Please design the body of the C20 inlet through which a power strip gets its supply. Datum: the centre of its face, depths down from there.

The cord's connector needs a recess 29 x 21 mm, 20 mm deep. Three brass blades stand on its floor at (±6.5, -4) and (0, 4). Each has a shoulder on the floor and a shank 5.2 x 2 mm below it, and is staked 4.5 mm under the floor. Leads are later soldered to the shanks, 11 mm under the floor, so heat comes up the brass.

The body sits in a 30 mm long place in a row. The housing's mouth is 37 mm wide, with a groove 41 mm wide from 1.2 to 4 mm deep. Screw ports on the housing's side walls leave 33.2 mm free between them from 20 to 25 mm deep. The neighbour at y = -15 has a tongue 36 x 1.2 x 1.5 mm, the one at y = 15 a rebate 36.5 x 1.3 x 1.5 mm, both reaching up from 4 mm deep. The cord is pushed in with 150 N and pulled out with 60 N. V0, 20,000 a year.

Soldering heat decides the material. PC softens near 145 °C, while glass-filled PA6 keeps its shape to about 200 °C, so the body is moulded in PA6-GF30 V0.

It is a cup with 1.5 mm walls and a 2 mm floor, drafted by 0.5° so that the recess is 29 x 21 mm at its floor and slightly larger at the face. Flanges 40.2 mm wide and 2.5 mm thick run in the housing's groove and take both push and pull.

A 2 mm floor would hold the blades poorly, so each has a seat that extends 2.5 mm below it and makes the slot 4.5 mm long. The slot narrows from 5.25 x 2.05 mm at the bottom to 5.17 x 1.97 mm under the shoulder, and there it grips the shank by 0.03 mm. The blade's shoulder takes the push and its staking the pull. A tongue and a rebate lap the neighbouring modules.

The model, in CadQuery:

```python
"""Inlet."""

from math import radians, tan
import cadquery as cq

EDGE_R = 0.4
INLET_L = 30
FACE_W, FACE_STEP, FACE_R, SEAM = 34.4, 1.5, 0.8, 1.2
PLAY = 0.25
DRAFT = 0.5
FLANGE_W = 40.2
DECK = 4
PLATE = 2
SKIN = 1.5
RIB = 1
LAP, LAP_W, LAP_T, LAP_PLAY = 1.5, 36, 1.2, 0.1
RECESS_W, RECESS_L, RECESS_H, RECESS_R = 29, 21, 20, 3
BLADE_T = 2
BLADE_X = 6.5
BLADE_Y = 4
BLADES = {"line": (-BLADE_X, -BLADE_Y), "earth": (0, BLADE_Y), "neutral": (BLADE_X, -BLADE_Y)}
SHANK_W = 5.2
SEAT = 4.5
UP = (True, True, False)


def rounded(width, length, radius):
    return cq.Sketch().rect(width, length).vertices().fillet(radius)


def rebates(length, last=False):
    """Under a module's near end, for its neighbour's tongue; the last module has one at each end."""
    return (
        cq.Workplane(origin=(0, 0, -DECK))
        .polarArray((length - LAP) / 2, -90, 360, 2 if last else 1)
        .box(LAP, LAP_W + 2 * PLAY, LAP_T + LAP_PLAY, centered=UP)
    )


def deck(length, face, last=False):
    """The top of a module: a face between the lips, on flanges that run in the grooves. Modules butt, and every seam is lapped."""
    top = cq.Workplane(origin=(0, 0, -DECK)).box(FLANGE_W, length, DECK - FACE_STEP, centered=UP)
    if not last:
        tongue = cq.Workplane(origin=(0, (length + LAP) / 2, -DECK)).box(LAP_W, LAP, LAP_T, centered=UP)
        top = top.union(tongue)
    raised = cq.Workplane().placeSketch(face).extrude(-FACE_STEP).faces(">Z").edges().chamfer(0.2)
    return top.union(raised).cut(rebates(length, last))


def coupler_deck(length):
    return deck(length, rounded(FACE_W, length - 2 * SEAM, FACE_R))


top = coupler_deck(INLET_L)
mouth = 2 * RECESS_H * tan(radians(DRAFT))
shell = (
    cq.Workplane(origin=(0, 0, -DECK))
    .placeSketch(rounded(RECESS_W + 2 * SKIN + PLAY, RECESS_L + 2 * SKIN + PLAY, RECESS_R + SKIN))
    .extrude(DECK - RECESS_H - PLATE, taper=DRAFT)
)
recess = (
    cq.Workplane()
    .placeSketch(rounded(RECESS_W + mouth, RECESS_L + mouth, RECESS_R))
    .extrude(-RECESS_H, taper=DRAFT)
)
inlet = (
    top.union(shell)
    .cut(recess)
    .edges(
        cq.selectors.BoxSelector(
            (-RECESS_W, -RECESS_L, -RECESS_H - 0.1), (RECESS_W, RECESS_L, -RECESS_H + 0.1)
        )
    )
    .fillet(EDGE_R)
)

# the blades' seats
seat = (
    cq.Workplane(origin=(0, 0, -RECESS_H - PLATE))
    .placeSketch(rounded(SHANK_W + 2 * SKIN, BLADE_T + 2 * SKIN, RIB))
    .extrude(PLATE - SEAT, taper=2 * DRAFT)
)
slot = (
    cq.Workplane(origin=(0, 0, -RECESS_H - SEAT))
    .rect(SHANK_W + 0.05, BLADE_T + 0.05)  # with its draft, the slot grips the shank under the shoulder
    .extrude(SEAT, taper=DRAFT)
)
for x, y in BLADES.values():
    inlet = inlet.union(seat.translate((x, y, 0))).cut(slot.translate((x, y, 0)))

result = inlet
```
